Two fixed lathe tools must be carried on the front of a vertical machine slide. We make 25 of these holders a year, one for each machine.

Datum: the middle of the slide's four M8 threads, which lie on a 104 mm square in a flat face 122 mm wide. The face ends 73 mm below the datum. A slot 20 mm wide and 4 mm deep runs across it, from 2 mm below the datum to 18 mm above. Two 8 mm pins stand on the centre line, 43 mm above and 39 mm below. The pins fit closely, so provide a way to get the holder off.

Each tool sits in a bought clamping unit, 50 mm wide and 40 mm long with an arched top, held by four M5 screws on a 36 mm square. The tools point straight out from the slide, with their axes 36 mm each side and 116 mm below the datum. Their tips stand 97 mm ahead of the unit's seat and must end up 100 to 180 mm ahead of the slide's face. A tip is loaded with up to 1 kN vertically. Cutting oil runs over everything.

At 25 a year no pattern is worth making, so the holder is milled from a block of 6061. It is 122 mm wide, like the slide, and 54 mm thick where it carries the tools. Above, it slopes back to 15 mm, since little load passes there.

Each unit lies in a pocket that follows its arched top and opens downward and to the side. The pockets leave 16 mm of wall behind the units and a 21 mm web between them, and put the tips 113 mm ahead of the slide. With 1 kN on a tip, the wall behind its pocket, 50 mm wide, sees 105 N m / 2130 mm³ = 49 MPa even if the web gives no help; 6061-T6 yields at about 240 MPa. The lift pulls on the two lower M8 screws with 113 / 0.152 = 740 N in all.

The four screw heads sit in deep bores, 20 mm from the slide's face. Two M8 threads run right through, so jacking screws can push the plate off its pins. They bear on the floor of the slide's slot, 4 mm behind its face. The threads lie 2 mm above the datum, so a plain M8 screw would scrape the slot's lower edge. The jacking screws must therefore have dog points, 5.5 mm thick and 4 mm long, which clear that edge by 1.25 mm. It is powder-coated, with seats and holes masked.

CAD program (CadQuery, mm):

```python
"""Planing plate."""

import cadquery as cq

CLEAR = {8: 9}
SINK = {8: 15}
DOWEL = 8  # ISO 2338 m6 in reamed holes
CORNER = 7.5
SLIDE_HALF = 61
HEAD_SEAT = 20
HEAD_SCREWS = [(y, z) for y in (-52, 52) for z in (-52, 52)]
HEAD_DOWELS = [(0, 43), (0, -39)]
PLANER_SIDE = [(0, 100), (15, 100), (54, -6), (54, -141), (0, -141)]
PLANER_THICK = PLANER_SIDE[2][0]
PLANER_SEATS = [(16, y, -116) for y in (-36, 36)]
PLANER_JACKS = [(-39, 2), (39, 2)]
UNIT_W = 50
UNIT_L = 40
UNIT_ARCH = 5
UNIT_SCREWS = [(x, y) for x in (-18, 18) for y in (-18, 18)]


def unit_seat(origin, play=0.5, reach=15):
    """The seat of a clamping unit; its arch faces +z and it is open toward -z."""
    half = UNIT_W / 2 + play
    return (
        cq.Workplane("YZ", origin=origin)
        .moveTo(half, half - 2)
        .lineTo(half, -half - reach)
        .lineTo(-half, -half - reach)
        .lineTo(-half, half - 2)
        .threePointArc((0, half - 2 + UNIT_ARCH), (half, half - 2))
        .close()
        .extrude(UNIT_L)
        .edges("|X")
        .fillet(CORNER - 0.5 + play)
    )


def drill(points, d, start=0, depth=PLANER_THICK):
    """Holes along x, at points given by their y and z."""
    return cq.Workplane("YZ").workplane(offset=start).pushPoints(points).circle(d / 2).extrude(depth)


plate = cq.Workplane("XZ").polyline(PLANER_SIDE).close().extrude(SLIDE_HALF, both=True)

for seat in PLANER_SEATS:
    x, y, z = seat
    side = (
        cq.Workplane("YZ", origin=seat)
        .moveTo(y / 2, -(UNIT_W / 2 + 1) / 2)
        .rect(abs(y), 1.5 * UNIT_W - 1)
        .extrude(UNIT_L)
    )
    screws = drill([(y + u, z + v) for u, v in UNIT_SCREWS], 5, x - 20, 20)
    plate = plate.cut(unit_seat(seat)).cut(side).cut(screws)

# The holes for the four screws and the two pins that hold the plate on the slide.
plate = (
    plate.cut(drill(HEAD_SCREWS, CLEAR[8], depth=HEAD_SEAT))
    .cut(drill(HEAD_SCREWS, SINK[8], start=HEAD_SEAT))
    .cut(drill(HEAD_DOWELS, DOWEL))
)
plate = plate.cut(drill(PLANER_JACKS, 8))  # M8 for jacking screws

result = plate
```
